A removable panel closes a 560 mm square opening in the 2 mm side wall of an oven's cabinet. This part gives it a seat along the upper or the lower edge. Depths are from the wall's outer face, lengths from the middle of that edge.

- The panel's 1.5 mm flange rests at depth 12, so that the panel's face lies flush with the wall.
- Two M4 x 8 screws hold the flange, at 200 mm either side and 8 mm inside the edge of the opening. Nobody can reach behind them once the panel is on. Toothed washers under their heads earth the panel through the screws.
- The flange is 15 mm wide and joins the panel's folded rim 16 mm inside the edge.
- Ledges 15 mm wide, also at depth 12, run along the two upright edges. The corners must close without a gap.
- The panel weighs 4 kg and may hang on two screws: 20 N each.
- Four per machine, 120 a year.

The panel's screws must find a thread in the seat itself, as no hand can hold a nut behind it. That sets the thickness. In 4 mm of steel an M4 thread has 5.7 turns; the wall's own 2 mm would give fewer than three. For 20 N a screw this is ample, and the thread survives being used often.

I saw the part from S235 angle, its legs trimmed to 19 and 14 mm. The shorter leg stands on the back of the wall, just outside the opening, and is welded there. It sets the other leg's face at a depth of 12 mm. That leg forms a ledge reaching 15 mm into the opening. It stops 1 mm short of the panel's folded rim, and so supports nearly the whole flange. The corner between the legs must be square, as the flange ends 1 mm from the shorter leg. Rolled angle has a radius of about 3.5 mm there, which would lift the flange by 1 mm, so I mill it out.

Both ends are mitred at 45°, so the ledge meets those of the upright edges without a gap. The jamb is coated with the cabinet, its two threads plugged so that they stay bare and earth the panel.

CAD program (FreeCAD, mm):

```python
"""Side jamb."""

import FreeCAD as App
import Part
from FreeCAD import Vector

WALL = 2
RECESS_DEEP = 12
LEDGE = 15
JAMB_T = 4
TALL_RECESS = 560  # side of the square opening
SCREW_INSET = 8
SIDE_SCREWS = (-200, 200)


def block(x0, x1, y0, y1, z0, z1):
    return Part.makeBox(x1 - x0, y1 - y0, z1 - z0, Vector(x0, y0, z0))


def holes(starts, way, d, depth):
    return [Part.makeCylinder(d / 2, depth, start, way) for start in starts]


length = TALL_RECESS
screws = SIDE_SCREWS

back = -RECESS_DEEP - JAMB_T
points = [
    Vector(LEDGE - length / 2, -LEDGE, back),
    Vector(length / 2 - LEDGE, -LEDGE, back),
    Vector(length / 2 + JAMB_T, JAMB_T, back),
    Vector(-length / 2 - JAMB_T, JAMB_T, back),
]
profile = Part.Face(Part.makePolygon(points + points[:1]))
angle = profile.extrude(Vector(0, 0, -back - WALL))
angle = angle.cut(block(-length, length, -LEDGE, 0, -RECESS_DEEP, 0))
angle = angle.cut(holes([Vector(x, -SCREW_INSET, back) for x in screws], Vector(0, 0, 1), 4, JAMB_T))

result = angle.removeSplitter()
Part.show(result)
```
